This bar locks a drone's folding arm and is drawn back by finger. It lies across two fixed blocks, from 9 to 14 mm either side of its middle, and slides sideways 11 mm in their 4.05 mm slots. Outside them, from 14.5 to 16.5 mm, the arm's two tails push up on it with 108 N each on landing. Two springs with 0.5 mm wire hooks pull on it 4.25 mm either side of the middle. Each end carries a finger knob with an M2.5 shank 6 mm long, which must clear the tail. The bar must stay square to its slots and can't be allowed to slip out endways. Production is 9,000 a year.

A bar pulled by two springs and two fingers will skew and jam unless something guides it. Two 8 mm flanges run inside the blocks with 0.15 mm of play in all. They keep the bar square, and as they can't pass the 4.05 mm slots, they also keep it captive.

The ends are 3.97 mm, for 0.08 mm of play in the slots. They reach 0.4 mm beyond the tails, so a tightened knob doesn't rub. Each end is tapped M2.5, 7 mm deep, which lets the 6 mm shank seat fully.

The tail's 108 N acts 4 mm outside the block's middle. On the threaded section, 5.2 mm³, that gives about 83 MPa. Brass C360 carries this, turns cleanly and slides well on anodised aluminium. Round grooves with a 5.4 mm root hold the spring hooks in place.

CAD program (CadQuery, mm):

```python
"""Latch bar."""

import math
import cadquery as cq

SCREW = 2.5
SCREW_CORE = 2.05
THREAD_DEPTH, CORE_DEPTH, DRILL_POINT = 7, 8, 118  # blind tapped holes
BLOCK_T = 5
BLOCK_PITCH = 23
RUNNING_PLAY = 0.03
SIDE_GAP = 0.5
CHEEK_T = 2
LATCH_D = 4
WAIST_D, COLLAR_D, COLLAR_FROM, GUIDE_D, GUIDE_W, GUIDE_PLAY = 4.5, 6.8, 3, 8, 1.2, 0.15  # the guide flanges keep the bar square between the blocks
GROOVE_D, GROOVE_R, END_CHAMFER = 5.4, 1, 0.3
KNOB_PLAY = 0.4
SPRING_PITCH = 8.5


def sin(degrees):
    return math.sin(math.radians(degrees))


def cos(degrees):
    return math.cos(math.radians(degrees))


BOTH = (1, -1)
BLOCK_OUT = (BLOCK_PITCH + BLOCK_T) / 2
BLOCK_IN = (BLOCK_PITCH - BLOCK_T) / 2
CHEEK_IN = BLOCK_OUT + SIDE_GAP  # the inner face of the arm's tail
CHEEK_OUT = CHEEK_IN + CHEEK_T
LATCH_END = CHEEK_OUT + KNOB_PLAY
LATCH_JOURNAL = LATCH_D - RUNNING_PLAY
GROOVES = [s * SPRING_PITCH / 2 for s in BOTH]


def spun(points):
    """A round body about z, from its half section (radius, z)."""
    return cq.Workplane("XZ").polyline(points).close().revolve(360, (0, 0, 0), (0, 1, 0))


def drilled_hole(d):
    """A blind hole that goes down from z = 0, with the drill's point."""
    point = d / 2 * cos(DRILL_POINT / 2) / sin(DRILL_POINT / 2)
    return spun([(0, 0), (d / 2, 0), (d / 2, -CORE_DEPTH), (0, -CORE_DEPTH - point)])


def tapped_hole(d, core):
    thread = cq.Workplane("XY").circle(d / 2).extrude(-THREAD_DEPTH)
    return drilled_hole(core).union(thread)


def spool_profile(waist, face, journal):
    """(radius, z) along a brass hinge shaft. From the middle: the waist, a collar for a spring's hook, a flange that faces the block, and the journal."""
    flange = face - GUIDE_W
    half = [(waist / 2, COLLAR_FROM - (COLLAR_D - waist) / 2), (COLLAR_D / 2, COLLAR_FROM), (COLLAR_D / 2, flange - (GUIDE_D - COLLAR_D) / 2),
            (GUIDE_D / 2, flange), (GUIDE_D / 2, face), (journal[0][0], face), *journal]
    return [(r, -z) for r, z in reversed(half)] + half


def latch_profile():
    r = LATCH_JOURNAL / 2
    return spool_profile(WAIST_D, BLOCK_IN - GUIDE_PLAY / 2, [(r, LATCH_END - END_CHAMFER), (r - END_CHAMFER, LATCH_END)])


profile = latch_profile()
end = profile[-1][1]
hole = tapped_hole(SCREW, SCREW_CORE).translate((0, 0, end))

piece = spun([(0, -end), *profile, (0, end)])
for z in GROOVES:
    groove = (
        cq.Workplane("XZ")
        .moveTo(GROOVE_D / 2 + GROOVE_R, z)
        .circle(GROOVE_R)
        .revolve(360, (0, 0, 0), (0, 1, 0))
    )
    piece = piece.cut(groove)

result = piece.cut(hole).cut(hole.mirror("XY"))
```
